- What it does: lets a person carry a 1.15 kg indoor quadcopter by hand, and holds its payload.
- Datum: centre of the handle, x along it.
- Stands on four posts, 6 mm across and 35 mm high, at (±48, ±22), with M3 threads 9 mm deep in their ends.
- Payload of 300 g and one tracking ball fix on top with M3 screws.
- Load: a hand leaning down with 100 N, at the worst in the middle.
- Indoor use, held in bare hands.
- Every gram counts against flight time.
- 200 a year.

The middle of the 96 mm span decides the sheet. A 100 N push there gives 100 x 96 / 4 = 2,400 N·mm. The handle is 38 mm wide, less two 3.2 mm holes and the chamfers on its edges, so 1.52 mm sheet has a section modulus of 12.0 mm³ and sees 200 MPa. Aluminium 7075-T6 yields at about 500 MPa, which leaves 2.5 times. Phenolic laminate would need 3.4 mm for that margin and weigh more.

It is a flat plate milled from sheet and anodised. Ears of 6 mm radius reach the posts at y = ±22, outside the width of the grip, so the grip stays narrow while the feet stand wide. Inside corners have 2 mm radii. Square edges on 1.52 mm sheet can cut the bare fingers that carry the craft, so the whole outline has a 0.4 mm chamfer on both faces, milled before anodising; this takes under 2% off the section modulus, and the margin stays at 2.5 times.

Six M3 clearance holes, at x = 0 and ±36 and y = ±13, take the payload; the tracking ball uses one of them.

The model, in FreeCAD:

```python
"""Handle."""

import math

import FreeCAD as App
import Part
from FreeCAD import Vector

QUADRANTS = [(-1, 1), (1, 1), (1, -1), (-1, -1)]
CORNER_R = 2
SCREW_HOLE = 3.2
HANDLE_W, HANDLE_EAR_R = 38, 6
HANDLE_T = 1.52
HANDLE_CHAMFER = 0.4  # on both faces, for bare fingers
HANDLE_POST_X, HANDLE_POST_Y = 48, 22
HANDLE_MARKER_X, HANDLE_MARKER_Y = 36, 13  # six M3 holes, for the payload and for markers


def four(x, y):
    return [(sx * x, sy * y) for sx, sy in QUADRANTS]


HANDLE_POSTS = four(HANDLE_POST_X, HANDLE_POST_Y)


def line(start, end):
    return Part.LineSegment(Vector(*start), Vector(*end)).toShape()


def arc(start, middle, end):
    return Part.Arc(Vector(*start), Vector(*middle), Vector(*end)).toShape()


inner = HANDLE_POST_X - HANDLE_EAR_R
outer = HANDLE_POST_X + HANDLE_EAR_R
tip = HANDLE_POST_Y + HANDLE_EAR_R
side = HANDLE_W / 2
# centre of the fillet between the grip and an ear, and its middle point
cx, cy = inner - CORNER_R, side + CORNER_R
mx, my = cx + CORNER_R * math.cos(math.pi / 4), cy - CORNER_R * math.sin(math.pi / 4)

# one long side and the right ear; the other half is the same, turned by 180 degrees
half = Part.Wire([
    line((-cx, -side), (cx, -side)),
    arc((cx, -side), (mx, -my), (inner, -cy)),
    line((inner, -cy), (inner, -HANDLE_POST_Y)),
    arc((inner, -HANDLE_POST_Y), (HANDLE_POST_X, -tip), (outer, -HANDLE_POST_Y)),
    line((outer, -HANDLE_POST_Y), (outer, HANDLE_POST_Y)),
    arc((outer, HANDLE_POST_Y), (HANDLE_POST_X, tip), (inner, HANDLE_POST_Y)),
    line((inner, HANDLE_POST_Y), (inner, cy)),
    arc((inner, cy), (mx, my), (cx, side)),
])
plan = Part.Wire([half, half.rotated(Vector(0, 0, 0), Vector(0, 0, 1), 180)])
handle = Part.Face(plan).extrude(Vector(0, 0, HANDLE_T))

# the outline only: the holes come after
rims = [e for e in handle.Edges if abs(e.CenterOfMass.z - HANDLE_T / 2) > HANDLE_T / 4]
handle = handle.makeChamfer(HANDLE_CHAMFER, rims)

places = HANDLE_POSTS + four(HANDLE_MARKER_X, HANDLE_MARKER_Y) + [(0, HANDLE_MARKER_Y), (0, -HANDLE_MARKER_Y)]
holes = [Part.makeCylinder(SCREW_HOLE / 2, HANDLE_T + 2, Vector(x, y, -1)) for x, y in places]
handle = handle.cut(holes)

result = handle
Part.show(result)
```
